- Closes the rear of a robot leg's joint drive and carries the fork's second cheek on a bearing. 100 a year.
- Datum: the cup's rear face, on the joint axis.
- In front: a plate whose face is 42.5 mm forward, with a 93.95 mm spigot that reaches back to 40.5 mm, and four M5 screws on a 106 mm circle.
- Inside: brake and circuit board, 93 mm across, back to 6.5 mm.
- Round it: a support with a 118 mm bore, from 3 to 15 mm forward, open toward the sockets below.
- Behind: a 25 x 37 x 7 ball bearing. Its outer ring floats in a seat whose floor is 8 mm back; keep 0.5 mm off that floor. The cheek's face is 1 mm back.
- Two sockets on the board look outward, 18 degrees each side of a direction midway between two of the screws, 15.7 mm forward. Their plugs measure 15.6 x 8.2 and 16.6 x 5.8 mm and need lined openings.
- A thin cable may pass along the axis.
- Radial load on the bearing: 1.5 kN.

Everything that matters here is round and on one axis, so I turn it from 6061-T6.

The outside is 117.95 mm for the support's bore, and the inside 94 mm for spigot, brake and board. That leaves a 12 mm wall, just enough to sink the M5 heads in 9 mm counterbores along its middle. The floor is 6 mm thick.

A hollow stub carries the bearing. It is 25.01 mm across, a light press for the inner ring. A shoulder 28 mm across and 0.5 mm high touches only that ring, and holds the bearing 0.5 mm off the seat's floor. With a 20 mm bore for the cable, 1.5 kN at 4 mm gives 6 N m and about 7 MPa.

The larger plug is 17.6 mm across its corners. Two 19 mm windows, each with a thin nylon sleeve, let it through. They are drilled in a jig after turning, as are the tie holes on the mill.

CAD program (build123d, mm):

```python
"""Idler cup 32. Closes the drive. On a pitch joint its hollow stub carries a bearing, whose outer ring floats in an H7 seat in the fork's second cheek. The cup's rear face is z = -149, and forward is +z."""

import math
from dataclasses import dataclass
from build123d import *

CLEAR = {2.5: 2.9, 3: 3.4, 4: 4.5, 5: 5.5, 6: 6.6, 8: 9}
CAP_HEAD = {2.5: 4.5, 3: 5.5, 4: 7, 5: 8.5, 6: 10, 8: 13}
BEARINGS = {6803: (17, 26, 5), 6804: (20, 32, 7), 6805: (25, 37, 7), 9008: (90, 106, 8)}  # 9008: thin crossed rollers
PLAY = 0.05
TIGHT = 0.01
LEAD = 0.5


@dataclass(frozen=True)
class Drive:
    """A joint drive on its own z axis: the output face is z = 0, and all else lies below it"""

    size: int
    ratio: int
    rated: int
    peak: int
    od: int  # the reducer's flange
    nose: int  # its crossed roller bearing
    nose_l: int
    gear_l: int
    out: int  # the output flange, its bolt circle, thread and screws
    out_pcd: int
    out_m: int
    out_n: int
    mount_pcd: int
    mount_m: int
    mount_l: int
    body: int
    stator: int
    stack: int
    brake: int
    tie_pcd: int
    tie_m: int
    length: int
    grams: tuple  # reducer, stator, magnet ring, brake, drive board
    hollow: bool = False  # an arm's gear round the wide bore of the leg's drives

    name = property(lambda d: f"{d.size}{'H' * d.hollow}")
    leg = property(lambda d: d.size > 20)
    wide = property(lambda d: d.leg or d.hollow)
    bearing = property(lambda d: 6805 if d.wide else 6803)
    idler = property(lambda d: 6805 if d.leg else 6804)
    stub_bore = property(lambda d: BEARINGS[d.idler][0] - 5)
    journal = property(lambda d: BEARINGS[d.bearing][0])
    hub = property(lambda d: d.journal - 1)
    magnet_seat = property(lambda d: d.journal + 3)
    race = property(lambda d: BEARINGS[d.bearing][1] - 2.6)  # a shoulder of this bore touches the outer ring only
    seal = property(lambda d: (37, 5) if d.wide else (25, 3))
    tube = property(lambda d: 18 if d.wide else 12)
    pilot = property(lambda d: 34 if d.wide else 24)
    flange = property(lambda d: {28: 8, 32: 6.5}[d.size] if d.leg else 5)  # the housing's, which the mounting screws pass
    floor = property(lambda d: 6 if d.leg else 4)
    board_m = property(lambda d: 3 if d.leg else 2.5)
    z_flange = property(lambda d: -d.gear_l - d.flange)
    z_wall = property(lambda d: -d.gear_l - (13 if d.wide else 9))
    z_rear = property(lambda d: d.z_wall - d.stack - 0.5)  # the rear bearing's inner face
    z_end = property(lambda d: d.z_rear - SPIGOT)
    z_plate = property(lambda d: d.z_end - BEARINGS[d.bearing][2])
    z_brake = property(lambda d: d.z_plate - d.brake)
    z_board = property(lambda d: d.z_brake - BOARD_POST)
    z_shaft = property(lambda d: d.z_brake - 3)  # the rotor shaft's rear end
    z_tube = property(lambda d: d.z_board - 0.4)  # the cable tube's
    z_floor = property(lambda d: d.floor - d.length)  # inside the cup
    trunk = property(lambda d: LEG_TRUNK if d.wide else ARM_TRUNK)
    sockets = property(lambda d: (XT60, LEG_SIGNALS) if d.leg else (XT30, ARM_SIGNALS))
    port = property(lambda d: 19 if d.leg else 13)  # the windows to those sockets in an idler cup's side; a plug passes their bushes
    port_spread = property(lambda d: 18 if d.leg else 22)
    port_angles = property(lambda d: (180 - d.port_spread, 180 + d.port_spread))
    z_port = property(lambda d: d.z_floor + d.port / 2 + 0.2)
    rim = property(lambda d: d.stator / 2 - 1)  # from the axis to the sockets' mouths
    inlet_d = property(lambda d: 16 if d.wide else 11)  # the hole in an end cup's floor for the lead that is soldered on behind it
    inlet = property(lambda d: (d.inlet_d - d.stator) / 2 + 0.5)  # its y
    anchor = property(lambda d: 18 if d.wide else 12)  # from the axis to the soldered end of the lead that leaves through the tube
    lead_hole = property(lambda d: 8 if d.leg else 6)
    disc = property(lambda d: d.stator - 2 * d.lead_hole - 3)  # the brake's, clear of the motor's leads
    lead_r = property(lambda d: (d.stator - d.lead_hole) / 2 - 1.5)
    z_cam = property(lambda d: -d.gear_l + 3)

    def outputs(self, z=0):
        return circle(self.out_pcd, self.out_n, 180 / self.out_n, z)

    def dowel(self, z=0):
        return [(0, self.out_pcd / 2, z)]

    def mounts(self, z=0):
        return circle(self.mount_pcd, 8, 22.5, z) if self.leg else circle(self.mount_pcd, 6, 0, z)

    def holds(self, z=0):
        return circle(self.mount_pcd, 2, 90, z)

    def ties(self, z=0):
        return circle(self.tie_pcd, 4, 45, z)

    def posts(self, z=0):
        return circle(self.stator - 9, 3, 0, z)

    def leads(self, z=0):
        return [(*polar(self.lead_r, LEAD_ANGLE), z)]


SPIGOT = 2
BOARD_POST = 5
LEAD_ANGLE = 60
IDLER_FLOAT = 0.5  # between an idler bearing and its seat's floor: the reducer's bearing alone locates the fork
LEG_TRUNK = 6
ARM_TRUNK = 4
XT30, XT60 = (10, 10.3, 5.3), (16, 15.6, 8.2)  # depth, width and height of the two-pole sockets for 48 V: 15 A and 30 A
ARM_SIGNALS, LEG_SIGNALS = (7, 10, 5), (7, 16, 5)  # and of those for 24 V and signals: 8 and 14 poles in two rows, 2 mm pitch, 3 A
D32 = Drive(32, 160, 270, 600, 142, 118, 16, 50, 100, 84, 8, 8, 130, 6, 50, 118, 94, 36, 18, 106, 5, 149, (3800, 1000, 380, 680, 85))
Z = Vector(0, 0, 1)
CUT = Mode.SUBTRACT


def polar(r, angle):
    return r * math.cos(math.radians(angle)), r * math.sin(math.radians(angle))


def circle(pcd, count, first=0, z=0):
    return [(*polar(pcd / 2, first + 360 * k / count), z) for k in range(count)]


def outline(points):
    """A face through corners (u, v) or (u, v, radius)."""
    spots, arcs = [Vector(p[0], p[1]) for p in points], []
    for k, p in enumerate(points):
        here, r = spots[k], p[2] if len(p) > 2 else 0
        a, b = (spots[k - 1] - here).normalized(), (spots[(k + 1) % len(spots)] - here).normalized()
        half = math.acos(max(-1, min(1, a.dot(b)))) / 2
        arcs.append((here + a * (r / math.tan(half)), here + (a + b).normalized() * (r / math.sin(half) - r), here + b * (r / math.tan(half))) if r else (here,))
    edges = []
    for arc, after in zip(arcs, arcs[1:] + arcs[:1]):
        edges += [Edge.make_three_point_arc(*arc)] if len(arc) > 1 else []
        edges.append(Edge.make_line(arc[-1], after[0]))
    return Face(Wire(edges))


def turned(profile, at=Plane.XY, mode=Mode.ADD):
    """Revolves corners (diameter, z) or (diameter, z, chamfer) about the plane's normal."""
    spots, points = [Vector(p[0] / 2, p[1]) for p in profile], []
    for k, p in enumerate(profile):
        ways = [(spots[j % len(spots)] - spots[k]).normalized() * p[2] for j in (k - 1, k + 1)] if len(p) > 2 and p[2] else [Vector()]
        points += [tuple(spots[k] + way)[:2] for way in ways]
    return revolve(at * (Plane.XZ * outline(points)), Axis(at.origin, at.z_dir), mode=mode)


def sunk(points, way, profile, mode=CUT):
    """One turned shape at each point, its z along way."""
    add([turned(profile, Plane(p, z_dir=way), Mode.PRIVATE) for p in points], mode=mode)


def drill(points, way, d, depth, mode=CUT):
    """Holes that begin at the points; way points out of them."""
    sunk(points, way, [(0, 0), (d, 0), (d, -depth), (0, -depth)], mode)


def counterbore(points, way, d, depth, head, seat):
    sunk(points, way, [(0, 0), (head, 0), (head, -seat), (d, -seat), (d, -depth), (0, -depth)])


d = D32
idler = True

top, back, (stub, _, stub_l) = d.z_plate + SPIGOT, -d.length, BEARINGS[d.idler]
bore, shoulder = d.stub_bore if idler else d.tube + 2, back - 1 + IDLER_FLOAT
tail = [(stub + 3, back), (stub + 3, shoulder), (stub + TIGHT, shoulder), (stub + TIGHT, back - 1 - stub_l, LEAD),
        (bore, back - 1 - stub_l, LEAD)] if idler else [(bore, back, LEAD)]
with BuildPart() as part:
    turned([(d.stator, top, LEAD), (d.body - PLAY, top, 0.3), (d.body - PLAY, back, LEAD), *tail, (bore, back + d.floor, LEAD), (d.stator, back + d.floor)])
    counterbore(d.ties(back), -Z, CLEAR[d.tie_m], 60, CAP_HEAD[d.tie_m] + 0.5, d.tie_m + 0.3)
    if idler:
        for angle in d.port_angles:
            drill([(*polar(d.body / 2, angle), d.z_port)], (*polar(1, angle), 0), d.port, 16)
    else:
        drill([(0, d.inlet, back)], -Z, d.inlet_d, d.floor)

result = part.part
```
